We need the left upright of a benchtop robot cell. With a mirrored partner it carries the head, about 25 kg of cabinet and hanging robot, above the base.

Heights are from the foot face; distances run forward from the rear edge.
- Foot: on the base, by M8 screws from below at 10, 35, 59 and 84 mm, and 6 mm dowels at 22.5 and 71.5.
- Head: under the top plate at height 514.5, by M8 screws from above at 13, 67, 121 and 175 mm, and dowels at 40 and 148.
- All screws and dowels lie in one upright plane. The dowels stand 10 mm proud of both plates.

Robot arms pass in front: below height 480, stay within 155 mm of the rear edge. The robot pushes the head sideways with 24 N, shared by both uprights, and placing accuracy suffers if it sways. Keep the mass under 3 kg. Indoor use, wiped often. 200 a year.

Sideways stiffness decides the thickness. A solid aluminium plate, 20 mm thick and 94 mm wide, held at both ends gives 12EI/L³ = about 380 N/mm, so its 12 N moves the head 0.03 mm. In steel the finished plate would weigh about 7 kg.

The foot is 94 mm wide, just enough for its four screws. Above the knee the front edge leans forward, and a nose at the top reaches 189 mm to take the foremost head screw. The arms' space stays free below it.

A pocket 10 mm deep in the outer face and a through slot of 43 x 149 mm bring the plate from 3.1 to about 2.4 kg. The pocket keeps a 10 mm floor that ties its edges together. Both openings cost some stiffness.

Plate stock is milled to outline. The ends get M8 threads 17 mm deep and 6.02 mm dowel holes 11 mm deep, so the plate slides onto its dowels. Four small screw holes are also drilled through it. Left sharp, the milled edges could cut a hand that wipes the plate, so outline, slot and pocket get a 0.25 mm chamfer on the mill.

The part in FreeCAD (millimetres):

```python
"""Left side plate. The foot face lies at z = 18.5 and the rear edge at y = 167, with y running to the rear; the outer face lies at x = -10."""

import FreeCAD as App
import Part
from FreeCAD import Vector

PITCH = {2.5: 0.45, 3: 0.5, 4: 0.7, 5: 0.8, 6: 1, 8: 1.25, 16: 1, 32: 1.5}
CLEAR = {2.5: 2.9, 3: 3.4, 4: 4.5, 5: 5.5, 6: 6.6, 8: 9}
COUNTERBORE = {3: 6, 4: 8, 5: 10, 6: 11, 8: 14}
DOWEL_L = 20
DOWEL_SLIP = 6.02
EDGE_BREAK = 0.25  # on milled edges that a hand meets
DEPTH = 334
REAR = DEPTH / 2
BASE_T = 18.5
SIDE_T, SIDE_FRONT, SIDE_KNEE, SIDE_NECK, SIDE_NOSE, SIDE_TOP = 20, 73, 278, (19, 505), -22, 533
SIDE_POCKET, SIDE_POCKET_DEPTH = [(144, 507), (52, 507), (106, 289), (144, 289)], 10
SIDE_SLOT, SIDE_SLOT_AT = (43, 149), (121.5, 144.5)
SIDE_POCKET_HOLES, SIDE_SMALL_HOLE, SIDE_SMALL_D, SIDE_LOW_HOLE = [(127, 421), (127, 307)], (91, 455), 4.5, (156, 128)
FOOT_SCREWS, FOOT_DOWELS = (83, 108, 132, 157), (95.5, 144.5)
HEAD_SCREWS, HEAD_DOWELS = (-8, 46, 100, 154), (19, 127)
UP = Vector(0, 0, 1)
DOWN = Vector(0, 0, -1)
RIGHT = Vector(1, 0, 0)


def drill(points, direction, d, depth):
    """Cylinders that run from the points into the material."""
    return [Part.makeCylinder(d / 2, depth, p, direction) for p in points]


def tap(points, direction, size, depth):
    """A blind thread; the drill goes three pitches deeper."""
    return (drill(points, direction, size, depth)
            + drill(points, direction, round(size - PITCH[size], 1), depth + 3 * PITCH[size]))


def counterbore(points, direction, size, head_depth, depth):
    return (drill(points, direction, CLEAR[size], depth)
            + drill(points, direction, COUNTERBORE[size], head_depth))


def prism(points, x, length, radius, rounded=None):
    """A polygon in y and z, extruded from x to the right, with all corners rounded, or those whose numbers are given."""
    corners = [Vector(x, y, z) for y, z in points]
    solid = Part.Face(Part.makePolygon(corners + corners[:1])).extrude(RIGHT * length)
    chosen = [p + RIGHT * (length / 2) for k, p in enumerate(corners) if rounded is None or k in rounded]
    edges = [e for e in solid.Edges if any((e.CenterOfMass - p).Length < 1e-4 for p in chosen)]
    return solid.makeFillet(radius, edges)


def at(points, depth):
    """Places on the outer face, or at a depth below it."""
    return [Vector(depth - SIDE_T / 2, y, z) for y, z in points]


edge = [(REAR, BASE_T), (REAR, SIDE_TOP), (SIDE_NOSE, SIDE_TOP), (SIDE_NOSE, SIDE_NECK[1]), SIDE_NECK, (SIDE_FRONT, SIDE_KNEE), (SIDE_FRONT, BASE_T)]
plate = prism(edge, -SIDE_T / 2, SIDE_T, 11, (3, 4))
plate = plate.cut(prism(SIDE_POCKET, -SIDE_T / 2, SIDE_POCKET_DEPTH, 12))

(y, z), (w, h) = SIDE_SLOT_AT, SIDE_SLOT
slot = [(y - w / 2, z - h / 2), (y + w / 2, z - h / 2), (y + w / 2, z + h / 2), (y - w / 2, z + h / 2)]
plate = plate.cut(prism(slot, -SIDE_T, 2 * SIDE_T, 14))

# outline, slot and pocket, before the holes are drilled
plate = plate.makeChamfer(EDGE_BREAK, [e for e in plate.Edges if abs(e.CenterOfMass.x) > SIDE_T / 2 - 0.01])

holes = counterbore(at(SIDE_POCKET_HOLES, SIDE_POCKET_DEPTH), RIGHT, 5, 5, SIDE_T)
holes += counterbore(at([SIDE_LOW_HOLE], 0), RIGHT, 5, 6, SIDE_T)
holes += drill(at([SIDE_SMALL_HOLE], SIDE_POCKET_DEPTH), RIGHT, SIDE_SMALL_D, SIDE_T)
for z, direction, screws, dowels in ((BASE_T, UP, FOOT_SCREWS, FOOT_DOWELS), (SIDE_TOP, DOWN, HEAD_SCREWS, HEAD_DOWELS)):
    holes += tap([Vector(0, y, z) for y in screws], direction, 8, 17)
    holes += drill([Vector(0, y, z) for y in dowels], direction, DOWEL_SLIP, DOWEL_L / 2 + 1)

result = plate.cut(holes)
Part.show(result)
```
